A foundry ladle slides onto two horizontal prongs and is lifted, tilted and poured on them. Each prong is fixed in a 30 mm hole through a 35 mm thick bar. From the bar's front face, the ladle's sleeve begins at 199 mm and is 70 mm long, with a 34 mm bore; its mouth opens to 41 mm at 25 degrees to the axis and should seat on the prong without shake. The second prong's sleeve is slotted to 42 mm across and has a wider mouth, which doesn't seat. If metal freezes in a tilted ladle, one prong may carry the whole 2.8 kN at the sleeve's middle, in any direction across its axis. An M8 screw standing up just beyond the sleeve keeps the ladle on. The operator must find the sleeves easily, by swinging the arm. Close to hot metal; 80 a year.

A round piece with steps and cones is lathe work, and S355 bar welds well to the carrying bar. The sleeve's middle is 234 mm out, so the bending at the bar is 2.8 kN × 0.234 m = 655 N m. The 38 mm body takes that with 122 MPa.

At the root a 29.8 mm spigot enters the hole and stops 5 mm short of the back. This leaves a pocket for a second weld behind the one round the shoulder. Were the front weld to do nothing, the spigot would still see only 252 MPa.

At 202 mm the body tapers to 32 mm at 25 degrees, the same angle as the sleeve's mouth, so the ladle centres itself and sits firm. Beyond it, the 32 mm end leaves 2 mm of play in the bore, and the sleeve can't jam when hot. The end narrows to 18 mm over its last 15 mm to find the sleeve. The M8 thread stands at 276 mm, 7 mm past the sleeve.

The part in CadQuery (millimetres):

```python
"""Prong. From the fork bar's face; +X is up. The sleeve's mouth seats on its cone."""

import math
import cadquery as cq


def tan(angle):
    return math.tan(math.radians(angle))


SEAM = 0.2  # play of a piece in the hole that it is welded into
FORK_X = -236
FORK_T = 35
PRONG_D, PRONG_TIP_D, PRONG_END, PRONG_NOSE = 38, 32, -580, (18, 15)
PRONG_SPIGOT, SLEEVE_MOUTH, SLEEVE_CONE = 30, 41, 25  # the prongs' spigots end 5 short of the bar's back and are welded on both sides; the sleeves' mouths lead them in
LADLE_X = -505
SLEEVE_L = 70

PRONG_STOP = LADLE_X + SLEEVE_L / 2
PRONG_SCREW_X = LADLE_X - SLEEVE_L / 2 - 7

root, r, tip, stem = FORK_X - FORK_T, PRONG_D / 2, PRONG_TIP_D / 2, (PRONG_SPIGOT - SEAM) / 2
cone, end, back = root - PRONG_STOP + (SLEEVE_MOUTH / 2 - r) / tan(SLEEVE_CONE), root - PRONG_END, 5 - FORK_T

prong = (
    cq.Workplane("XZ")
    .polyline([
        (0, back), (stem - 1, back), (stem, back + 1), (stem, 0), (r, 0), (r, cone), (tip, cone + (r - tip) / tan(SLEEVE_CONE)),
        (tip, end - PRONG_NOSE[1]), (PRONG_NOSE[0] / 2, end), (0, end),
    ])
    .close()
    .revolve(360, (0, 0), (0, 1))
)
screw_hole = (
    cq.Workplane("YZ", origin=(0, 0, root - PRONG_SCREW_X))
    .circle(8 / 2)
    .extrude(PRONG_TIP_D, both=True)
)

result = prong.cut(screw_hole)
```
